Body and slide bearing of a small air regulator. Datum: its rear end; x forward, y sideways, z up.
- Inside, a 10.8 mm slider moves 6.5 mm; a 10.8 mm end plug enters from the rear.
- Plug fins and hoses stand up through the wall between y = −3.9 and 2.4, as far as x = 33. They slide in from behind.
- A lever, 2.5 mm thick and 3.2 wide, crosses at x = 50, 45° from z toward y. It swings 26° either way about a point 7 mm beyond the axis, where its hub is 3.2 mm across.
- A 2 mm pin square to the lever at x = 50 goes in from one side and is driven out of the other.
- Plug pin: 3.6 mm, x = 3.5, 60° from z toward y.
- Nose: 11 mm tube inside, its collar at x = 88, held by a 2 mm pin along y at x = 84.5, z = −2.8.
- Axial load 4.2 N. Valves are adjusted inside it.
- 100 a year.

Clear polypropylene straw, 12 mm outside and 11.2 inside, is bearing and housing in one. It leaves the slider 0.4 mm of play on diameter and lets the fitter watch the valves. It is cut to 88 mm, then milled and drilled on a mandrel that backs the thin wall.

A 6.8 mm slit, open at the rear, clears fins and hoses. The lever's slot is 18 mm long overall and 4 wide, because 13 mm from its pivot the lever sweeps about 6 mm each way. A 6 mm slot opposite clears the hub. The cross pin has 2.5 mm holes in both walls.

The 0.4 mm wall is enough for the load. At the nose pin, 4.2 N bears on two walls of 0.4 × 2 mm, which is 2.6 MPa.

The model, in build123d:

```python
"""Sleeve. Slit from the rear for the plug's fins and the hoses, slotted for the lever, and drilled for the plug pin and the nose's pin (CAP_PIN).
The pin square to the lever (PULL_PIN) goes in through one wall, and is driven out through the other"""

from build123d import *

SLEEVE_D, STRAW_WALL, SLEEVE_L = 12, 0.4, 88
SLEEVE_BORE = SLEEVE_D - 2 * STRAW_WALL
HOLD = 1
KINK_LEAD = 3
TRIM = 1.5
STUB_BEND_R = 3
SUPPLY_LEG_X, LEG_PITCH = 10.5, 7
FILL_LEG_X = SUPPLY_LEG_X + KINK_LEAD - HOLD
EXHAUST_LEG_X = FILL_LEG_X + LEG_PITCH
VENT_LEG_X = EXHAUST_LEG_X + HOLD + KINK_LEAD
FIN_L = 5
FIN_FROM_LEG = STUB_BEND_R + TRIM
SLIT_Y, SLIT_W, SLIT_L = -0.7, 6.8, VENT_LEG_X + FIN_FROM_LEG + FIN_L
PIN_D = 2
CAP_PIN_X = 84.5
CAP_PIN_Z = -2.8
PULL_X = 50
ACCESS_D = 2.5
LEVER_CLOCK = 45
FULCRUM_X = PULL_X + HOLD - PIN_D / 2
SLOT_W, SLOT_L, HUB_SLOT_L = 4, 14, 2  # in the sleeve, on either side
PLUG_PIN_X, PLUG_CLOCK, PLUG_HOLE_D = 3.5, 60, 3.7


def aimed(at, spread=0, droop=0, roll=0):
    return Pos(at) * Rot(0, 0, spread) * Rot(0, droop, 0) * Rot(roll, 0, 0)


LEVER_PLANE, PLUG_PIN = aimed((PULL_X, 0, 0), roll=-LEVER_CLOCK), aimed((PLUG_PIN_X, 0, 0), roll=-PLUG_CLOCK)
PULL_PIN = LEVER_PLANE * Rot(90, 0, 0)
CAP_PIN = aimed((CAP_PIN_X, 0, CAP_PIN_Z), roll=90)


def straw(d, bore, length):
    with BuildPart() as part:
        with BuildSketch(Plane.YZ):
            Circle(d / 2)
            Circle(bore / 2, mode=Mode.SUBTRACT)
        extrude(amount=length)
    return part.part


with BuildPart() as part:
    add(straw(SLEEVE_D, SLEEVE_BORE, SLEEVE_L))
    with BuildSketch():
        with Locations((0, SLIT_Y)):
            SlotCenterToCenter(2 * SLIT_L, SLIT_W)
    for roll, length in ((0, SLOT_L), (180, HUB_SLOT_L)):
        with BuildSketch(Plane(aimed((FULCRUM_X, 0, 0), roll=roll - LEVER_CLOCK))):
            SlotCenterToCenter(length, SLOT_W)
    with BuildSketch(Plane(PLUG_PIN)):
        Circle(PLUG_HOLE_D / 2)
    extrude(amount=SLEEVE_D, mode=Mode.SUBTRACT)
    with Locations(PULL_PIN):
        Cylinder(ACCESS_D / 2, 2 * SLEEVE_D, mode=Mode.SUBTRACT)
    with Locations(CAP_PIN):
        Cylinder(PIN_D / 2, 2 * SLEEVE_D, mode=Mode.SUBTRACT)

result = part.part
```
